- Upper half of a quadcopter's folding arm; holds motor, gear and upper rotor bush.
- Datum: fold axis at the arm's underside; x along the arm, z up.
- Hinge: 4.9 mm pin, between faces at z 1.56 and 7.42.
- Body stops meet the arm along (0, -6.2) to (9.5, -9.65) open, and (8, -0.35) to (1.7, 3) folded.
- Motor: 7 mm, 16.5 ±0.2 long, axis y -5, z 4.6, front face x 44.3. It sheds 0.7 W. Its two 0.6 mm leads leave through the knuckle, between the pin's eye and the outer flank.
- Rotor axis (52.5, -5): 12 mm gear, bush 3 × 2 with its top at z 9.5, hub turning above z 10.6. Gear mesh depth matters.
- A cover closes it from below, with the seam at z 1, rising to z 2.65 at the hinge, and 1.4 × 4 screws at (22.5, -5) and 8.5 from the rotor axis at 0° and ±137°. Its pad at x 38.6 presses the motor up, and it has six vents under the motor.
- Loads: 0.25 N lift; 370 N·mm about the pin on a bad landing.
- 400,000 a year.

Mesh depth depends on the heights of motor and bush, so this one moulding sets both. Roof pads at x 29 and 43 locate the can, and the bush sits in a 2.96 mm seat under 0.7 mm of roof, which takes the lift.

ABS at about 1 mm is light and stiff enough. With its cover, the beam is 9.3 mm wide and 9.2 mm high, just enough for the motor.

Narrow side ribs grip the can by 0.04 mm each side. The corners stay open, so air from six vents in the roof can run along the can and out at the cover's vents and a slot in the pod's rim. The end stops are 16.8 mm apart, which admits the longest can.

At the hinge the arm narrows to a knuckle with a 5.0 mm bore, 5.8 mm high with the cover. That leaves 0.06 mm of play along the pin, so the arm hardly droops. Its two flanks follow the stop lines and spread the landing load.

CAD program (build123d, mm):

```python
"""Arm shell A."""

import functools
import math
from build123d import *

WALL = 0.9
ARM_WALL = 1
KNUCKLE_T = 1.05
DRAFT = 0.7  # degrees
GAP = 0.1
SIDES = (1, -1)
SCREW_D = 1.4
SCREW_L = 4
PILOT_D = 1.1
BOSS_D = 3.2
GRIP = 1.2  # what a screw passes through before its thread bites
PILOT_DEPTH = SCREW_L - GRIP + 0.6
PIN_D, PIN_PLAY, EYE_R = 4.9, 0.1, 3.6  # a snug knuckle: play would let the arm droop and slacken the cover's detent, which holds it open or folded
ARM_L, ARM_Y, ARM_W, ARM_H = 52.5, -5, 9.3, 9.2
OUTER, INNER = ARM_Y - ARM_W / 2, ARM_Y + ARM_W / 2
NECK_LOW, NECK_HIGH = 1.6, 7.4
NECK = [(-3, -6.2), (0, -6.2), (9.5, OUTER)]  # the flank that stops the open arm
FLARE = [(8, INNER), (1.7, 3)]  # the flank that stops the folded arm
STEP_ANGLE, STEP_AT, STEP_RUN = -39, 12.2, 1.8
POD_R, POD_H, POD_TOP = 7.4, 8.4, 10.2
LUG_R, LUG_D, LUG_ANGLES = 8.5, 3.9, (0, 137, -137)
LUG_SEAT, LUG_STEP, LUG_TOP = 0.5, 2.9, 6.3  # the boss above a lug is stouter
LUG_H = LUG_SEAT + GRIP
LUG_ROOT_R = 5.5
ARM_SCREW_X, ARM_SCREW_SEAT = 22.5, ARM_WALL
POD_SLOT, POD_SLOT_ANGLE = (1.8, 0.7), 77  # lets air out at the rim of a pod
VENT_X, VENT_PITCH, VENT_Y, VENT = 31, 5.1, 1.9, (2.1, 1.2)
MOTOR_D = 7
MOTOR_L = 16.5
MOTOR_X = 44.3
MOTOR_Z = 4.6
MOTOR_PADS, PAD_W, MOTOR_PINCH = (29, 38.6, 43), 1.2, 0.04  # narrow pads hold the can, the middle one from the cover, so air from the roof's vents runs along its four corners to the cover's vents and the pod's slot; those at its sides and under it press
MOTOR_ROOM, MOTOR_STOP_Z = 0.3, MOTOR_Z + 2  # room for a long can between its end stops, which end clear of the pinion's teeth
BUSH_D, BUSH_BORE, BUSH_L, BUSH_Z = 3, 1.5, 2, (-0.8, 7.5)
BUSH_SEAT_D = BUSH_D - 0.04


def polar(r, degrees, about=(0, 0)):
    return about[0] + r * math.cos(math.radians(degrees)), about[1] + r * math.sin(math.radians(degrees))


def lean(height, degrees=DRAFT):
    return height * math.tan(math.radians(degrees))


def outline(points, plane=Plane.XY):
    """A polygon on a plane; a third number rounds that corner."""
    with BuildSketch(plane) as sketch:
        Polygon(*[p[:2] for p in points], align=None)
        for p in points:
            if len(p) > 2:
                fillet(sketch.vertices().sort_by_distance((*p[:2], 0))[0], p[2])
    return sketch.sketch.face()


def rectangle(x0, x1, y0, y1, r=0):
    return [(x, y, r)[:3 if r else 2] for x, y in ((x0, y0), (x1, y0), (x1, y1), (x0, y1))]


def upright(points, root, tip, draft=DRAFT):
    """A plan outline drawn from the height root to the height tip, narrowing by its draft."""
    way = 1 if tip > root else -1
    face = outline([(p[0], way * p[1], *p[2:]) for p in points], Plane((0, 0, root), (1, 0, 0), (0, 0, way)))
    return Solid.extrude_taper(face, (0, 0, tip - root), draft) if draft else Solid.extrude(face, (0, 0, tip - root))


def rib(x0, x1, y0, y1, root, tip, draft=DRAFT):
    return upright(rectangle(x0, x1, y0, y1), root, tip, draft)


def across(points, x0, x1):
    """A side outline (y, z) drawn along x."""
    return Solid.extrude(outline(points, Plane.YZ.offset(x0)), (x1 - x0, 0, 0))


def along(points, y0, y1):
    """A front outline (x, z) drawn along y."""
    return Solid.extrude(outline(points, Plane.XZ.offset(-y0)), (0, y1 - y0, 0))


def peg(root, tip, d, tip_d=None):
    """A round boss or core pin from root to tip; with draft unless the tip's diameter is given."""
    way = Vector(tip) - Vector(root)
    plane = Plane(root, z_dir=way)
    tip_d = d - 2 * lean(way.length) if tip_d is None else tip_d
    return Solid.make_cylinder(d / 2, way.length, plane) if tip_d == d else Solid.make_cone(d / 2, tip_d / 2, way.length, plane)


def post(at, root, tip, d, tip_d=None):
    return peg((*at[:2], root), (*at[:2], tip), d, tip_d)


def pilot(at, mouth, way=1, grip=GRIP):
    """The hole that a screw forms its thread in, with its lead-in."""
    return [post(at, mouth, mouth + way * (PILOT_DEPTH + GRIP - grip), PILOT_D, PILOT_D), post(at, mouth, mouth + way * 0.2, SCREW_D, PILOT_D)]


POD = (ARM_L, ARM_Y)
LUGS = [polar(LUG_R, a, POD) for a in LUG_ANGLES]
ARM_SCREWS = [(ARM_SCREW_X, ARM_Y, ARM_SCREW_SEAT), *((*at, LUG_SEAT) for at in LUGS)]  # x, y, height of the head's seat


def stepped(beam, neck, to, shift=0):
    """All between the height `to` and a face that lies at `beam` along the arm and at `neck` on the knuckle."""
    side = [(-30, neck), (STEP_AT + shift, neck), (STEP_AT + shift + STEP_RUN, beam), (90, beam), (90, to), (-30, to)]
    return along(side, -70, 70).rotate(Axis.Z, STEP_ANGLE)


def from_seam(to):
    """All between the height `to` and the seam of an arm's shell and cover."""
    return stepped(ARM_WALL, NECK_LOW + KNUCKLE_T, to, ARM_WALL / 2)


def arm_plan(inset=0):
    (x0, y0), (x1, y1), (x2, y2) = NECK
    (x3, y3), (x4, y4) = FLARE
    return [(x0 - 2 * inset, y0 + inset), (x1 + 0.17 * inset, y1 + inset), (x2 + 0.17 * inset, y2 + inset), (ARM_L, OUTER + inset), (ARM_L, INNER - inset),
            (x3 - 0.23 * inset, y3 - inset), (x4, y4 - 1.1 * inset), (x0 - 2 * inset, -1 + 2 * inset)]


def arm_skin(inset=0):
    """The arm shell's outer body, or with an inset its room: beam, knuckle and gear pod."""
    r, low, stout = POD_R - inset, ARM_WALL - 2 * bool(inset), inset * KNUCKLE_T / ARM_WALL  # the side walls are as thick as the knuckle
    crest = [(MOTOR_X + 0.2 - inset / 2, ARM_H - inset), (MOTOR_X + 1.2 - inset / 2, POD_H - 0.1 - inset), (60, POD_H - 0.1 - inset), (60, 15), (MOTOR_X + 0.2 - inset / 2, 15)]
    pod = [(0, low), (r, low), (r - 0.1, POD_H - inset), (r - 0.6 + inset / 3, POD_H - inset), (r - 1 + inset / 3, POD_H + 0.8 - inset), (4.4 - inset / 3, POD_TOP - inset), (0, POD_TOP - inset)]
    with BuildPart() as skin:
        add(upright(arm_plan(stout), low, ARM_H - inset, 0.55))
        add([stepped(ARM_H - inset, NECK_HIGH - stout, 20, inset / 2), along(crest, -15, 5)], mode=Mode.SUBTRACT)
        add(Solid.revolve(outline(pod, Plane.XZ), 360, Axis.Z).moved(Location(POD)))
    return skin.part.solid()


def vents(low, high):
    with BuildSketch(Plane.XY.offset(low)) as holes:
        with Locations((VENT_X + VENT_PITCH, ARM_Y)):
            with GridLocations(VENT_PITCH, 2 * VENT_Y, 3, 2):
                SlotOverall(*VENT)
    return [Solid.extrude(face, (0, 0, high - low)) for face in holes.sketch.faces()]


def radial(angle, r0, r1, width, low, high):
    """A rib that runs out from a pod's axis."""
    return rib(r0, r1, -width / 2, width / 2, low, high, 0).rotate(Axis.Z, angle).moved(Location(POD))


def lugs(grow=0):
    """The cover's screw lugs, at their full width and depth from the screw to well inside the shell's rim."""
    return [post(at, 0, LUG_H, LUG_D + grow, LUG_D + grow) + radial(angle, LUG_ROOT_R, LUG_R, LUG_D + grow, 0, LUG_H) for at, angle in zip(LUGS, LUG_ANGLES)]


def pod_slot():
    return radial(POD_SLOT_ANGLE, POD_R - 2, POD_R + 1, POD_SLOT[0], 0, ARM_WALL + POD_SLOT[1])


def motor_pads():
    """At the first and last station a pad on the roof, which sets the motor's height, and a rib on each side wall that grips it."""
    roof, grip, wall, pads = ARM_H - ARM_WALL / 2, MOTOR_D / 2 - MOTOR_PINCH, ARM_W / 2 - ARM_WALL / 2, []
    for x in MOTOR_PADS[::2]:
        x0, x1 = x - PAD_W / 2, x + PAD_W / 2
        pads.append(rib(x0, x1, ARM_Y - PAD_W / 2, ARM_Y + PAD_W / 2, roof, MOTOR_Z + MOTOR_D / 2, 0))
        for s in SIDES:
            side = [(ARM_Y + s * y, z) for y, z in ((wall, roof), (grip + 0.04, roof), (grip, MOTOR_Z), (grip, MOTOR_Z - 0.6), (wall, MOTOR_Z - 1.9))]
            pads.append(across(side, x0, x1))
    return pads


@functools.cache
def make_arm_shell_a():
    tower, roof, back = BUSH_Z[1] + 0.3, ARM_H - ARM_WALL / 2, MOTOR_X - MOTOR_L - MOTOR_ROOM
    with BuildPart() as shell:
        add(arm_skin())
        for at in LUGS:
            add([post(at, LUG_H, LUG_STEP, LUG_D), post(at, LUG_STEP, LUG_TOP - 0.4, BOSS_D), post(at, LUG_TOP - 0.4, LUG_TOP, BOSS_D - 0.1, BOSS_D - 0.9)])
        add(arm_skin(ARM_WALL), mode=Mode.SUBTRACT)
        add(post((0, 0), NECK_LOW + KNUCKLE_T, NECK_HIGH, 2 * EYE_R))
        add(from_seam(-5), mode=Mode.SUBTRACT)
        add([post((0, 0), NECK_LOW, NECK_HIGH, PIN_D + PIN_PLAY), *lugs(GAP), pod_slot()], mode=Mode.SUBTRACT)
        add([post(at, 0, LUG_H, LUG_D + 2, LUG_D + 2) & arm_skin(WALL) for at in LUGS[1:]], mode=Mode.SUBTRACT)
        # Motor pads and end stops, bush tower and screw boss
        add(motor_pads())
        add(rib(back - 1, back, ARM_Y - 1, ARM_Y + 1, roof, MOTOR_STOP_Z))
        add(rib(MOTOR_X, MOTOR_X + 1, ARM_Y - 1, ARM_Y + 1, POD_H, MOTOR_STOP_Z))
        add([post(POD, POD_TOP - ARM_WALL / 2, tower, BUSH_D + 2 * ARM_WALL), post(ARM_SCREWS[0], roof, ARM_SCREW_SEAT + GRIP, BOSS_D)])
        add([post(POD, BUSH_Z[1], BUSH_Z[1] + BUSH_L, BUSH_SEAT_D, BUSH_SEAT_D), post(POD, tower, tower + 0.3, BUSH_D + 0.3, BUSH_SEAT_D),
             post(POD, BUSH_Z[1], POD_TOP + 1, BUSH_BORE + 0.4, BUSH_BORE + 0.4)], mode=Mode.SUBTRACT)
        add([hole for at in ARM_SCREWS for hole in pilot(at, at[2] + GRIP)], mode=Mode.SUBTRACT)
        add(post(ARM_SCREWS[0], MOTOR_Z, ARM_H - ARM_WALL, PILOT_D, PILOT_D), mode=Mode.SUBTRACT)  # cored to the roof, against sink
        add(vents(ARM_H - ARM_WALL - 0.1, ARM_H + 1), mode=Mode.SUBTRACT)
    return shell.part


result = make_arm_shell_a()
```
